Each rotor of our toy drone is turned by a gear at the foot of its shaft; 300,000 are needed a year. Heights count from the shaft's lower end.

The shaft is 2 mm across over a knurl that runs up to 3.2 mm. Driving it is an acetal pinion with 11 teeth, module 0.3, 20°, profile shift +0.3, on an axis 11.7 mm away, with teeth from -0.2 to 3.3 mm. The rotor should turn about six times slower than the motor.

The gear also takes the rotor's lift, 0.45 N, upward against a bush flange 5 mm across at 3.6 mm, with 0.2 mm of free play there. A cover below leaves room down to -1.4 mm out to a radius of 10 mm, and to 0.2 mm beyond; the room's radius is 11 mm.

Torque reaches 6.6 mN·m. Damp air is normal. Keep it light.

With an 11-tooth pinion and 11.7 mm between axes, module 0.3 gives 67 teeth and a ratio of 6.1. The profile shift is -0.3, opposite to the pinion's.

PA6 is tough and pairs well with acetal. It swells in damp air: at 80 % humidity it is about 1.3 % larger than dry, 0.13 mm on a 10 mm radius, which is more than the 0.1 mm clearance between tips and roots. So the mould must be cut to give the drawn size at 50 % humidity, where the first 0.6 % has already come; the other 0.7 % is 0.07 mm, inside the clearance.

The teeth are 2 mm wide. Their load is 6.6 mN·m / 10.05 mm = 0.66 N. Behind the rim the web is only 0.7 mm thick, with six 4.6 mm holes, to save mass.

The hub is longer than the rim, 4.1 mm, because it has to grip the knurl. Its bore is 1.92 ±0.035 mm and 3.4 mm deep. The closed lower end stops the shaft, so the press sets the height without a gauge. The hub's top stands at 3.4 mm, leaving the 0.2 mm of play under the flange, and carries the lift there.

The model, in build123d:

```python
"""Main gear. The solid's heights count from the underside of its toothed rim, 0.7 mm above the shaft's lower end; GEAR_Z, SHAFT_Z, TUBE_LOW and GEAR_HUB_TOP count from the seam between the drone's shells, 9.3 mm above that underside."""

import math
from build123d import *

DRAFT, SHUT_OFF = 0.6, 5  # degrees, for moulded pieces that need them; this gear is drawn with neither
LEAD = 0.3  # lead-in chamfers
MODULE = 0.3
GEAR_TEETH = 67
SHIFT = 0.3
BACKLASH = 0.1
GEAR_PRESS = 0.08
END_FLOAT = 0.2
GEAR_Z, GEAR_W, GEAR_WEB, GEAR_RIM_D, GEAR_HUB_D = -9.3, 2, 0.7, 17.6, 4.2
GEAR_HOLE_D, GEAR_HOLE_R = 4.6, 5.9
BUSH_FLANGE_T = 0.5
SHAFT_Z = -10
KNURL_D = 2
TUBE_LOW = -5.9
GEAR_HUB_TOP = TUBE_LOW - BUSH_FLANGE_T - END_FLOAT
UP = (Align.CENTER, Align.CENTER, Align.MIN)
SLOPE, SHUT_SLOPE = (math.tan(math.radians(angle)) for angle in (DRAFT, SHUT_OFF))


def polar(r, angle, x=0):
    return x + r * math.cos(math.radians(angle)), r * math.sin(math.radians(angle))


def peg(d, tip, root, lead=0, slope=SLOPE):
    """A round boss, d across at its tip, that widens toward its root."""
    way, wide = math.copysign(1, root - tip), d / 2 + abs(root - tip) * slope
    end = [(d / 2 - lead, tip), (d / 2, tip + way * lead)] if lead else [(d / 2, tip)]
    with BuildPart() as part:
        with BuildSketch(Plane.XZ):
            Polygon((0, tip), *end, (wide, root), (0, root), align=None)
        revolve()
    return part.part


def bore(d, mouth, floor, lead=LEAD):
    """The room of a straight hole with a lead-in at its mouth."""
    way = math.copysign(1, floor - mouth)
    with BuildPart() as part:
        with BuildSketch(Plane.XZ):
            Polygon((0, mouth), (d / 2 + lead, mouth), (d / 2, mouth + way * lead), (d / 2, floor), (0, floor), align=None)
        revolve()
    return part.part


def spur_outline(teeth, shift):
    """Teeth of 20 degrees, the first on +x; each flank is one arc through three points of its involute"""
    pressure, pitch = math.radians(20), MODULE * teeth / 2
    base, root, tip = pitch * math.cos(pressure), pitch - MODULE * (1.25 - shift), pitch + MODULE * (0.9 + shift)
    involute = lambda r: math.tan(a := math.acos(min(base / r, 1))) - a
    half = lambda r: math.degrees((math.pi / 2 + 2 * shift * math.tan(pressure) - BACKLASH / 2 / MODULE) / teeth + involute(pitch) - involute(r))
    radii = (root, (root + tip) / 2, tip)
    with BuildSketch() as outline:
        with BuildLine():
            for k in range(teeth):
                angle = 360 / teeth * k
                for side in (-1, 1):
                    ThreePointArc(*(polar(r, angle + side * half(r)) for r in radii))
                Line(polar(tip, angle - half(tip)), polar(tip, angle + half(tip)))
                Line(polar(root, angle + half(root)), polar(root, angle + 360 / teeth - half(root)))
        make_face()
    return outline.sketch


with BuildPart() as gear:
    extrude(spur_outline(GEAR_TEETH, -SHIFT), amount=GEAR_W)
    with Locations((0, 0, GEAR_WEB)):
        Cylinder(GEAR_RIM_D / 2, GEAR_W, align=UP, mode=Mode.SUBTRACT)
    with PolarLocations(GEAR_HOLE_R, 6):
        Hole(GEAR_HOLE_D / 2)
    add(peg(GEAR_HUB_D, GEAR_HUB_TOP - GEAR_Z, GEAR_WEB, 0.3, 0))
    add(peg(GEAR_HUB_D, SHAFT_Z - GEAR_Z - GEAR_WEB, 0, 0.3, 0))
    add(bore(KNURL_D - GEAR_PRESS, GEAR_HUB_TOP - GEAR_Z, SHAFT_Z - GEAR_Z, 0.15), mode=Mode.SUBTRACT)

result = gear.part
```
